- Connection panel on top of a robot's second arm, flush in its cover. It stays on the arm when the cover lifts off.
- Datum: elbow axis; x runs to the tail.
- Cover opening: 66 mm wide from x -58, with 4 mm corners there, ending in a 33 mm radius round x 32; a 50 mm slot runs on through the tail, where a tail cover of 46.9 mm inside radius round x 26 closes it.
- Frame below, 4 mm under the cover's top: M4 at x 1 and x -48, y ±28. The front pair holds pillars loaded with 30 N. The frame's window is 114 mm long and 48 mm wide round the datum, and 58 mm wide from x -30 to x -4.
- Cable swivel on top at x 32: 45 mm bore, widened to 47 mm at its foot for two bearings, whose outer rings the panel must hold in from below; four M3 on a 54 mm circle, first at 45°.
- To carry: 15-pin D-sub (10 x 27 mm body, screws 33.3 mm apart), three air unions and a lamp (all M10 x 1), and a snap-in switch (13.7 x 8.5 mm cutout, sheet 2 mm at most).
- It must be earthed. 500 a year.

The 4 mm space to the frame sets the thickness, and the unions and lamp screw straight into it with four turns of M10 x 1. I use 5052 sheet, cut by laser, then milled, drilled and tapped; it is left bare.

The switch clips only into 2 mm, so a 21 x 15 mm pocket from below thins the panel there.

The outline follows the cover's opening with 0.5 mm play, so the cover lifts off past it. A 49 mm tongue fills the top of the tail slot. The socket sits at the front, the three unions in a row behind it 15 mm apart, and lamp and switch between these and the swivel. Toothed washers under the two panel screws earth it through the frame.

The part in build123d (millimetres):

```python
"""Top panel."""

import math
from collections import namedtuple
from build123d import *

DOWN = (Align.CENTER, Align.CENTER, Align.MAX)
LEAD_IN = 0.5
PITCH = {3: 0.5, 4: 0.7, 5: 0.8, 6: 1}  # ISO 261 coarse
CLEARANCE = {3: 3.4, 4: 4.5, 5: 5.5, 6: 6.6, 8: 9}  # ISO 273 medium
COUNTERBORE = {3: 6, 4: 7.5, 5: 11, 6: 11}  # that for M5 takes a washer
SUNK_HEAD = 2.24  # ISO 10642: head over thread
REAM_STOCK = 0.2
Holes = namedtuple("Holes", "kind face at d depth through pitch step", defaults=(False, 0, 0))


def face(normal, at):
    """A face of a piece, square to an axis; points on it are given as (x, y), (y, z) or (x, z)."""
    return normal, at


def spots(holes):
    """The mouth of each hole, its z pointing out of the piece."""
    (sign, axis), at = holes.face
    normal = Vector(*[float(sign + "1") * (axis == name) for name in "XYZ"])
    return [Plane({"X": (at, u, v), "Y": (u, at, v), "Z": (u, v, at)}[axis], z_dir=normal).location for u, v in holes.at]


def tapped(on, at, d, depth, through=False, pitch=None):
    return Holes("tap", on, at, d, depth, through, pitch or PITCH[d])


def clear(on, at, thread, depth, counterbore=0):
    return Holes("clear", on, at, thread, depth, True, step=counterbore)


def core_depth(holes):
    return holes.depth + (0 if holes.through else 0.6 if holes.kind == "ream" else 2 * holes.pitch)


def cut(*patterns):
    """Takes patterns of holes out of the piece that is being built."""
    for holes in patterns:
        with Locations(*spots(holes)):
            d = CLEARANCE[holes.d] if holes.kind in ("clear", "sunk") else holes.d
            Cylinder(d / 2, holes.depth, align=DOWN, mode=Mode.SUBTRACT)
            if holes.kind == "tap" and not holes.through:
                Cylinder((d - holes.pitch) / 2, core_depth(holes), align=DOWN, mode=Mode.SUBTRACT)
            if holes.kind == "ream" and not holes.through:
                Cylinder(round(d - REAM_STOCK, 1) / 2, core_depth(holes), align=DOWN, mode=Mode.SUBTRACT)
            if holes.step:
                Cylinder(COUNTERBORE[holes.d] / 2, holes.step, align=DOWN, mode=Mode.SUBTRACT)
            if holes.kind == "sunk":
                head = SUNK_HEAD * holes.d / 2
                Cone(1, head, head - 1, align=DOWN, mode=Mode.SUBTRACT)
            if holes.kind == "seat":
                Cone(d / 2 - LEAD_IN, d / 2 + LEAD_IN, 2 * LEAD_IN, align=DOWN, mode=Mode.SUBTRACT)


def polar(radius, angle, centre=(0, 0)):
    return centre[0] + radius * math.cos(math.radians(angle)), centre[1] + radius * math.sin(math.radians(angle))


def ring(d, count, first=0, centre=(0, 0)):
    return [polar(d / 2, first + k * 360 / count, centre) for k in range(count)]


def both_sides(*points):
    return [(x, side * y) for x, y in points for side in (1, -1)]


SWIVEL_SCREWS = ring(54, 4, 45)
AIR_THREAD = 10
AIR_PITCH = 15
TAIL_X = 26
TAIL_R = 51.5
COVER_H = 222
COVER_DRAFT = 1.2
FLANK_STEP = 2.5
COVER_EDGE_R = 3.2
OPENING_FRONT, OPENING_W, OPENING_R = -58, 66, 4
TAIL_SLOT_W = 50
TAIL_COVER_H = COVER_H - COVER_EDGE_R
TOP_T, TOP_PLAY = 4, 0.5  # the top panel lies flush in the cover's opening, and stays on the arm when the cover comes off
TOP_FACE = face("+Z", TOP_T)
SPACERS, TOP_SCREWS = both_sides((-48, 28)), both_sides((1, 28))
SWIVEL_X = 32
SWIVEL_ROOM = 45
SOCKET_X, SOCKET_CUT, SOCKET_SCREWS = -50, (11, 28), 33.3  # D-sub DA-15
SWITCH_AT = (-17, -23)
SWITCH_CUT = (13.7, 8.5)
LAMP_AT = (-15, 10)
SWITCH_PANEL = 2
SWITCH_RELIEF = (21, 15, 3.5)
TOP_SWIVEL_HOLES = clear(face("-Z", 0), [(SWIVEL_X + x, y) for x, y in SWIVEL_SCREWS], 3, TOP_T)
TOP_SPACER_HOLES, TOP_SCREW_HOLES = clear(TOP_FACE, SPACERS, 4, TOP_T), clear(TOP_FACE, TOP_SCREWS, 4, TOP_T)
TOP_SOCKET_TAPS = tapped(TOP_FACE, both_sides((SOCKET_X, SOCKET_SCREWS / 2)), 3, TOP_T, True)
TOP_AIR_TAPS = tapped(TOP_FACE, [(-34, k * AIR_PITCH) for k in (1, 0, -1)], AIR_THREAD, TOP_T, True, 1)
TOP_LAMP_TAP = tapped(TOP_FACE, [LAMP_AT], AIR_THREAD, TOP_T, True, 1)


def cover_opening(play=0):
    with BuildSketch() as opening:
        with Locations((OPENING_FRONT + play, 0)):
            Rectangle(SWIVEL_X - OPENING_FRONT - play, OPENING_W - 2 * play, align=(Align.MIN, Align.CENTER))
        fillet(opening.vertices().group_by(Axis.X)[0], OPENING_R - play)
        with Locations((SWIVEL_X, 0)):
            Circle(OPENING_W / 2 - play)
    return opening.sketch


def tail_radius(z, step=FLANK_STEP):
    return TAIL_R + step - z * math.tan(math.radians(COVER_DRAFT))


def top_outline():
    with BuildSketch() as outline:
        with Locations((TAIL_X, 0)):  # a tongue fills the top of the cover's slot
            Circle(tail_radius(TAIL_COVER_H, 0) - TOP_PLAY)
            Rectangle(TAIL_R, TAIL_SLOT_W - 2 * TOP_PLAY, align=(Align.MIN, Align.CENTER), mode=Mode.INTERSECT)
        add(cover_opening(TOP_PLAY))
        with Locations((SWIVEL_X, 0)):
            Circle(SWIVEL_ROOM / 2, mode=Mode.SUBTRACT)
        with Locations((SOCKET_X, 0)):
            RectangleRounded(*SOCKET_CUT, 2, mode=Mode.SUBTRACT)
        with Locations(SWITCH_AT):
            RectangleRounded(*SWITCH_CUT, 0.5, mode=Mode.SUBTRACT)
    return outline.sketch


def switch_relief():
    with BuildSketch() as pocket:
        with Locations(SWITCH_AT):
            RectangleRounded(*SWITCH_RELIEF)
    return pocket.sketch


with BuildPart() as plate:
    extrude(top_outline(), TOP_T, dir=(0, 0, 1))
    extrude(switch_relief(), TOP_T - SWITCH_PANEL, mode=Mode.SUBTRACT)
    cut(TOP_SWIVEL_HOLES, TOP_SPACER_HOLES, TOP_SCREW_HOLES, TOP_SOCKET_TAPS, TOP_AIR_TAPS, TOP_LAMP_TAP)

result = plate.part
```
